Covers and carries the right drive wheel's swinging arm in a floor robot. Sizes in mm: x forward of the axle, y outward from the robot's centre, z above the floor.
- Tyre: 70 across, y 108 to 126, axle at z 35. It drops 28 and moves 7.5 forward.
- Arm: pivots at x 55.8, z 35, on a 28 collar (y 119.5 to 127.5) and an 8 stub (y 147.2 to 149.8). Its gear case tops out at z 56.6 over the axle.
- Horn on the arm: 7 wide, y 127.5 to 130.5. It leans 15° forward and must stop after 30° of drop.
- Spring: 6.5 across, at y 134.3, z 73; pulls 11 N from x −6.
- Lift switch: holes of 2 at x 34.6, y 121.25 and 127.75.
- Chassis: floor at z 21.8; screw posts at z 29.3, at (−44, 118), (−17.5, 154.2), (19, 154.2). Its saddles carry the arm's pivots from below: the collar at y 120.6 to 123, the stub at y 147.8 to 149.8 (7.6 wide, up to z 32.4).
- Shell above: z 80.5. Sensor leads cross between.
- Exhaust duct over the rear: behind x −26, from z 70 up. The roof must slope down under it.
- Load: 19 N, plus kerb knocks.
- 100,000 yearly.

One ABS hood with 2 mm walls does the covering, bearing and stopping. The arm enters from below, so the pivot bearings are slots with round tops, 0.2 mm wider than collar and stub. A two-plate injection mould can then form them without slides.

The wheel's load goes through a rib under the roof, straight above the axle, which rests on the gear case. The tyre stands further in than the rib, and the two pivots hold the arm against that tilt: the collar presses up into its slot, the stub down onto the chassis's saddle, as its slot is open below.

The spring line lies level with the roof at 72 to 74 mm, so a slot lets horn and spring through. A step at the slot's edge stops the horn after 30°. Two pegs on the roof locate the switch, and two ribs keep the leads off the spring.

The front wall ends at 26 mm beside the tyre. Carried down to the floor at 21.8, it would be struck as the dropping tyre swings forward; at 26 the gap is 1.2 mm.

Three ears take the screws.

The part in build123d (millimetres):

```python
"""Right wheel housing. Drawn as the left one, with y outward, then mirrored: in the result outward is -y."""

import functools
from math import acos, atan2, cos, degrees, hypot, radians, sin, tan
from build123d import *

WALL = 2
DRAFT, STEEP = 1, 0.6
PLAY = 0.2
CLEAR = 3.2
SHELL_UNDER = 80.5
FLOOR_TOP = 21.8
BOSS_TOP = 29.3


def polar(radius, angle, centre=(0, 0)):
    return centre[0] + radius * cos(radians(angle)), centre[1] + radius * sin(radians(angle))


MICRO_PEGS = 6.5
WHEEL_RADIUS = 35
WHEEL_STAGES = [(0.5, 12, 48), (0.6, 12, 48), (0.8, 12, 45)]  # module, pinion, wheel
SECOND_X, FIRST_X, ARM = (sum(m * (a + b) / 2 for m, a, b in WHEEL_STAGES[k:]) for k in (2, 1, 0))
CASE_Y = 127.5
CASE_BIG = 21.6
COLLAR_D = 28
STUB_D = 8
DROP = 30
HORN_WIDTH = 7
HORN_LEAN = 15
HOOK_HEIGHT = 38
HOOK_Z = 6.8
HOOK_X = -6
PEG_X = ARM + HOOK_HEIGHT * tan(radians(HORN_LEAN))
HOOD_TOP, HOOD_REAR, HOOD_FRONT, HOOD_NOSE, HOOD_IN, HOOD_STEP, HOOD_OUT = 74, -39.5, 40.4, 73.2, 104.3, 124.7, 149.8
HOOD_RELIEF = 26  # the front wall ends this high, clear of the tyre, which swings forward as it drops
HOOD_SCREWS = [(-44, 118), (-17.5, 154.2), (19, 154.2)]
WHEEL_SWITCH = (36.1, 124.5)  # behind the horn, which reaches its lever only in the last 5 degrees of the drop
ADD = Mode.ADD
CUT = Mode.SUBTRACT


def outline(*points):
    """A closed outline; a third number rounds that corner."""
    with BuildSketch() as sketch:
        Polygon(*(p[:2] for p in points), align=None)
        for p in points:
            if len(p) > 2:
                fillet(sketch.vertices().sort_by_distance((p[0], p[1], 0))[0], p[2])
    return sketch.sketch


def rect(x0, x1, y0, y1, r=0):
    return outline(*((x, y, r)[:3 if r else 2] for x, y in ((x0, y0), (x1, y0), (x1, y1), (x0, y1))))


def link(a, ra, b, rb):
    """Two circles and what lies between their tangents."""
    way, lean = degrees(atan2(b[1] - a[1], b[0] - a[0])), degrees(acos((ra - rb) / hypot(b[0] - a[0], b[1] - a[1])))
    with BuildSketch() as sketch:
        with BuildLine():
            ThreePointArc(polar(ra, way + lean, a), polar(ra, way + 180, a), polar(ra, way - lean, a))
            Line(polar(ra, way - lean, a), polar(rb, way - lean, b))
            ThreePointArc(polar(rb, way - lean, b), polar(rb, way, b), polar(rb, way + lean, b))
            Line(polar(rb, way + lean, b), polar(ra, way + lean, a))
        make_face()
    return sketch.sketch


def drawn(sketch, z0, z1, draft):
    """The solid that a sketch at z0 sweeps toward z1, narrowing by the draft."""
    with BuildPart() as solid:
        extrude(sketch, amount=abs(z1 - z0), taper=draft)
    return Pos(0, 0, z0) * (solid.part if z1 > z0 else solid.part.mirror(Plane.XY))


def prism(sketch, z0, z1, draft=DRAFT, mode=ADD, on=Plane.XY):
    add(on * drawn(sketch, z0, z1, draft), mode=mode)


def across(sketch, y0, y1, mode=ADD):
    """Extrudes a side view (x, z) from y0 to y1."""
    prism(sketch, -y0, -y1, 0, mode, Plane.XZ)


def posts(spots, d, z0, z1, draft=DRAFT, mode=ADD, on=Plane.XY):
    """Round bosses or holes, d across at z0 and narrowing toward z1."""
    height, way = abs(z1 - z0), 1 if z1 > z0 else -1
    tip = d / 2 - height * tan(radians(draft))
    bases = [Plane((x, y, z0), z_dir=(0, 0, way), x_dir=(0.6, 0.8, 0)) for x, y in spots]
    add([on * (Solid.make_cone(d / 2, tip, height, p) if draft else Solid.make_cylinder(d / 2, height, p)) for p in bases], mode=mode)


def holes(spots, d, z0, z1, on=Plane.XY):
    posts(spots, d, z0, z1, 0, CUT, on)


def switch_pegs(seat):
    """The spots of a microswitch's two pegs."""
    return [tuple((seat * Pos(-1.5, s * MICRO_PEGS / 2)).position)[:2] for s in (1, -1)]


def hood_plan(inset):
    i, corner = inset, 3.6 - 0.6 * inset
    return outline((HOOD_REAR + i, HOOD_IN + i), (HOOD_FRONT - i, HOOD_IN + i), (HOOD_FRONT - i, HOOD_STEP + i), (HOOD_NOSE - i, HOOD_STEP + i),
                   (HOOD_NOSE - i, HOOD_OUT - i - corner), (HOOD_NOSE - i - corner, HOOD_OUT - i), (HOOD_REAR + i, HOOD_OUT - i))


def hood_form(inset):
    with BuildPart() as form:
        prism(hood_plan(inset), FLOOR_TOP, HOOD_TOP - inset, STEEP)
        slant = 1.4 * inset
        across(outline((HOOD_REAR - 1 + slant, 48), (-14 + slant, HOOD_TOP + 1), (HOOD_REAR - 1, HOOD_TOP + 1), (HOOD_REAR - 2, 48)), 100, 160, CUT)
    return form.part


@functools.cache
def make_left_wheel_housing():
    roof, lane, slot_end, back = HOOD_TOP - WALL, CASE_Y + HOOK_Z, PEG_X + 4.4, radians(DROP - HORN_LEAN)
    stop = ARM - (roof - WHEEL_RADIUS) * tan(back) - HORN_WIDTH / 2 / cos(back)
    with BuildPart() as hood:
        add(hood_form(0))
        for x, y in HOOD_SCREWS:
            wall = (HOOD_REAR + 1.5, y) if x < HOOD_REAR else (x, HOOD_OUT - 1.5)
            prism(link((x, y), 3.8, wall, 3.8), BOSS_TOP, BOSS_TOP + WALL, 0)
        add(hood_form(WALL), mode=CUT)
        holes(HOOD_SCREWS, CLEAR, BOSS_TOP, BOSS_TOP + WALL)
        prism(rect(0, ARM, HOOD_IN + WALL + PLAY, CASE_Y), FLOOR_TOP, HOOD_RELIEF, DRAFT, CUT)
        # bearings of the arm's trunnions, open below
        for d, y0, y1 in ((COLLAR_D + PLAY, HOOD_STEP - 1, HOOD_STEP + 3), (STUB_D + PLAY, HOOD_OUT - 3, HOOD_OUT + 1)):
            across(outline((ARM - d / 2 - 0.2, FLOOR_TOP), (ARM + d / 2 + 0.2, FLOOR_TOP), (ARM + d / 2, WHEEL_RADIUS), (ARM - d / 2, WHEEL_RADIUS)), y0, y1, CUT)
            holes([(ARM, WHEEL_RADIUS)], d, -y0, -y1, Plane.XZ)
        # slot for horn and spring, the stop of the drop, the spring's eye, pegs of the switch
        prism(outline((HOOK_X + 3.4, lane - 3.7), (stop, lane - 3.7), (stop, CASE_Y - 0.2), (slot_end, CASE_Y - 0.2), (slot_end, lane + 4.5), (HOOK_X + 3.4, lane + 4.5)), roof, HOOD_TOP, 0, CUT)
        prism(rect(stop - 2.2, stop, CASE_Y - 1, lane - 3.7), roof, roof - 3, 0)
        across(outline((stop, roof), (stop, HOOD_TOP), (stop - WALL * tan(back), HOOD_TOP)), CASE_Y - 0.2, lane - 3.7, CUT)
        holes([(HOOK_X - 0.5, lane)], 2.4, roof - 1, HOOD_TOP)
        posts(switch_pegs(Pos(*WHEEL_SWITCH)), 1.9, HOOD_TOP, HOOD_TOP + 3, 0)
        # the rib that takes the robot's weight and a kerb's knock straight over the axle; ribs that keep leads off the spring
        prism(rect(-1.1, 1.1, lane + 5.2, HOOD_OUT - 1.5), roof, WHEEL_RADIUS + CASE_BIG - 0.12, STEEP)
        for y in (108.3, 119.5):
            prism(rect(-8, 24, y - 0.8, y + 0.8), HOOD_TOP, SHELL_UNDER - 0.7)
    return hood.part


part = make_left_wheel_housing()

with BuildPart() as other:
    add(part.mirror(Plane.XZ))

result = other.part
```
